- Job: fixed nut for the hand screws that push two slides of a probe positioner.
- Seat: an M8 × 0.75 thread through a steel wall, 6 mm thick on one slide and 7 mm on the other. Datum: the wall's outer face.
- Screw: stainless, M5 × 0.5, square to that face; at most 0.005 mm of play on the pitch diameter.
- Inside, a moving table comes within 1.5 mm of the 6 mm wall, so nothing may stand out there.
- Outside, the screw's shoulder, 6 or 7 mm across, seats on the nut at the end of travel, with up to 1 kN if the knob is forced.
- Normal thrust: 7 to 23 N, always one way, turned slowly by hand and lightly greased.
- Must come out with a spanner. 800 a year.

Brass C360 runs well against a stainless screw and cuts a clean fine thread. The bushing is turned, with the outer and inner threads in one chucking, so that the screw stands true to the wall.

The body is 6 mm long and ends flush with the thinner wall. A 2 mm head lengthens the inner thread to 8 mm, or 16 turns, which spreads wear. Each nut is then lapped together with its own screw to reach 0.005 mm.

The head is 12 mm across, with a hexagon of 11 mm for the spanner. It bears on the wall's outer face, and its own outer face takes the screw's shoulder. A neck, 7 mm across and 1.2 mm long, lets the M8 thread run out so that the head seats fully.

The model, in OpenSCAD:

```openscad
// Drive bushing.

$fn = 96;

CORNER = 0.5;
SCREW_D = 5;
BUSHING_HEAD_D = 12;
BUSHING_HEX = 11;
BUSHING_HEAD_H = 2;
BUSHING_EDGE = 0.6;
BUSHING_D = 8;
BUSHING_L = 6;
BUSHING_NECK_D = 7;
BUSHING_NECK_L = 1.2;
eps = 0.01;

// Cylinder on the floor with its top edge chamfered
module chamfered_cylinder(d, h, c) {
    rotate_extrude()
        polygon([[0, 0], [d / 2, 0], [d / 2, h - c], [d / 2 - c, h], [0, h]]);
}

module head() {
    intersection() {
        chamfered_cylinder(BUSHING_HEAD_D, BUSHING_HEAD_H, BUSHING_EDGE);
        translate([0, 0, -eps])
            cylinder(r = BUSHING_HEX / 2 / cos(30), h = BUSHING_HEAD_H + 2 * eps, $fn = 6);
    }
}

module bushing() {
    difference() {
        union() {
            head();
            translate([0, 0, -BUSHING_NECK_L - eps])
                cylinder(d = BUSHING_NECK_D, h = BUSHING_NECK_L + 2 * eps);
            translate([0, 0, -BUSHING_NECK_L])
                mirror([0, 0, 1])
                    chamfered_cylinder(BUSHING_D, BUSHING_L - BUSHING_NECK_L, CORNER);
        }
        translate([0, 0, -BUSHING_L - eps])
            cylinder(d = SCREW_D, h = BUSHING_L + BUSHING_HEAD_H + 2 * eps);
    }
}

bushing();
```
